A Hall board that tells a linear motor's drive where the poles are needs a case that holds it toward the passing magnets and leads its cable out upward; 500 are needed a year. It sits in a recess 24.4 × 44.4 mm and 5 mm deep, and from the middle of its floor, with x toward the coil and y up, M3 threads for 12 mm screws lie at y = ±25 mm in round ends of 4.2 mm radius, and a pocket 5.5 mm deep spans x = 5.2 to 12.2 and y = −17 to −3 mm. The board is 20.4 × 37 × 1 mm with 2 mm holes at (−5, 15) and (5, −15), parts 1.9 mm high and solder pads round (7, 1); its cable is 4.4 mm thick, the magnet cover passes 17.3 mm from the floor with 0.3 mm play, and oil mist is about.

The case must let the field through and serve as the potting cup, so it is an open shell in glass-filled PBT with 1.5 mm walls. With 1° of draft it comes out of a plain two-plate mould. The board's two posts, 2.3 mm long, get the same draft, from 3.2 mm at the board to 3.28 mm at their roots: straight ones would rub along the mould all the way out. The cable's 4.5 mm hole is drilled afterwards, which saves a slide.

The shell is 24 × 44 × 7 mm. Two posts with 1.8 mm pegs set the board's back 2.2 mm inside the rim, where resin covers it. Over the pads rises a hood, 8.6 × 18 mm, that turns the cable upward. Its top is 15.7 mm from the floor, 1.6 mm off the magnet cover, or 1.3 mm at worst.

The ears are symmetric, so the case could go in upside down. A tongue 5 mm long on one side of the rim drops into the pocket. Turned round, it holds the case 5 mm out, and the screws, which pass the ears by only 5 mm, find no thread while it lies square. Tipped by 4°, it lets the screw farther from the tongue reach about 2 mm into its hole, but the other then stays over 1 mm short, so the case can't be screwed down.

The part in build123d (millimetres):

```python
"""Sensor case. Origin: the middle of its rim; z points toward the magnets and y up."""

import math
from build123d import *

CLEARANCE = {3: 3.4, 4: 4.5, 5: 5.5, 8: 9}
LEAD_IN = 0.3
DRAFT = 1
CASE_W, CASE_H, CASE_T, CASE_R, CASE_WALL = 24, 44, 7, 3, 1.5
CASE_BLEND = 0.4  # inside corners
EAR_PITCH, EAR_R, EAR_FILLET = 50, 4, 1.5
SENSOR_SCREW = 3
KEY_Y, KEY_W, KEY_L = -10, 6, 5  # a tongue on one side of the rim: turned round, the case stays out of its recess and its screws can't both reach
HOOD_X, HOOD_Y, HOOD_W, HOOD_H, HOOD_T, HOOD_R = 7, 5.5, 8.6, 18, 8.7, 2  # leads the cable out upward
LEAD_OFF = 11.8
LEAD_BORE = 4.5
SHEATH_END = 8
HALL_T = 1
HALL_Z = 2.2  # the board's back off the case's rim
PEGS = [(-5, 15), (5, -15)]
POST_D = 3.2  # at the board; the draft widens the posts toward their roots
PEG_D = 1.8
PEG_L = 1.8
ON_BASE = (Align.CENTER, Align.CENTER, Align.MIN)
UNDER_TOP = (Align.CENTER, Align.CENTER, Align.MAX)


def case_outline(play=0):
    """The sensor case with its two ears."""
    with BuildSketch(mode=Mode.PRIVATE) as outline:
        RectangleRounded(CASE_W + 2 * play, CASE_H + 2 * play, CASE_R + play)
        SlotCenterToCenter(EAR_PITCH, 2 * (EAR_R + play), rotation=90)
        fillet([v for v in outline.vertices() if abs(abs(v.X) - EAR_R - play) + abs(abs(v.Y) - CASE_H / 2 - play) < 0.01], EAR_FILLET - play)
    return outline.sketch


def case_room():
    """The inside of the sensor case and of its hood, less the two posts for the board."""
    floor, parts = CASE_T - CASE_WALL, HALL_Z + HALL_T
    with BuildPart(mode=Mode.PRIVATE) as room:
        with BuildSketch():
            RectangleRounded(CASE_W - 2 * CASE_WALL, CASE_H - 2 * CASE_WALL, CASE_R - CASE_WALL)
        extrude(amount=floor, taper=DRAFT)
        fillet(room.faces().sort_by(Axis.Z)[-1].edges(), CASE_BLEND)
        with BuildSketch(Plane.XY.offset(floor)):
            with Locations((HOOD_X, HOOD_Y)):
                RectangleRounded(HOOD_W - 2 * CASE_WALL, HOOD_H - 2 * CASE_WALL, HOOD_R - CASE_WALL)
        extrude(amount=HOOD_T, taper=DRAFT)
        with Locations(*[(x, y, parts) for x, y in PEGS]):
            Cone(POST_D / 2, POST_D / 2 + (floor - parts) * math.tan(math.radians(DRAFT)), floor - parts, align=ON_BASE, mode=Mode.SUBTRACT)
            Cone(PEG_D / 2 - LEAD_IN / 2, PEG_D / 2, PEG_L, align=UNDER_TOP, mode=Mode.SUBTRACT)
    return room.part


def moulded_case():
    """The sensor case as it leaves the mould."""
    lean = CASE_T * math.tan(math.radians(DRAFT))
    rim, face, room = case_outline(), Pos(0, 0, CASE_T) * case_outline(-lean), case_room()
    with BuildPart(mode=Mode.PRIVATE) as case:
        loft([rim, face], ruled=True)
        with BuildSketch(Plane.XY.offset(CASE_T)):
            with Locations((HOOD_X, HOOD_Y)):
                RectangleRounded(HOOD_W, HOOD_H, HOOD_R)
        extrude(amount=HOOD_T, taper=DRAFT)
        fillet(case.faces().sort_by(Axis.Z)[-1].edges(), CASE_WALL)
        fillet(case.faces().filter_by(Axis.Z).sort_by(Axis.Z)[1].inner_wires()[0].edges(), CASE_BLEND)
        add(room, mode=Mode.SUBTRACT)
        with BuildSketch():  # the key
            with Locations(((CASE_W - CASE_WALL) / 2, KEY_Y)):
                Rectangle(CASE_WALL, KEY_W)
        extrude(amount=KEY_L, dir=(0, 0, -1), taper=DRAFT)
        chamfer(case.faces().sort_by(Axis.Z)[0].edges(), LEAD_IN)
        with GridLocations(0, EAR_PITCH, 1, 2):
            Cone(CLEARANCE[SENSOR_SCREW] / 2 + lean, CLEARANCE[SENSOR_SCREW] / 2, CASE_T, align=ON_BASE, mode=Mode.SUBTRACT)
    return case.part


moulding = moulded_case()
with BuildPart() as case:
    add(moulding)
    with Locations(Location((HOOD_X, SHEATH_END, LEAD_OFF), (-90, 0, 0))):
        Cylinder(LEAD_BORE / 2, HOOD_H, align=ON_BASE, mode=Mode.SUBTRACT)

result = case.part
```
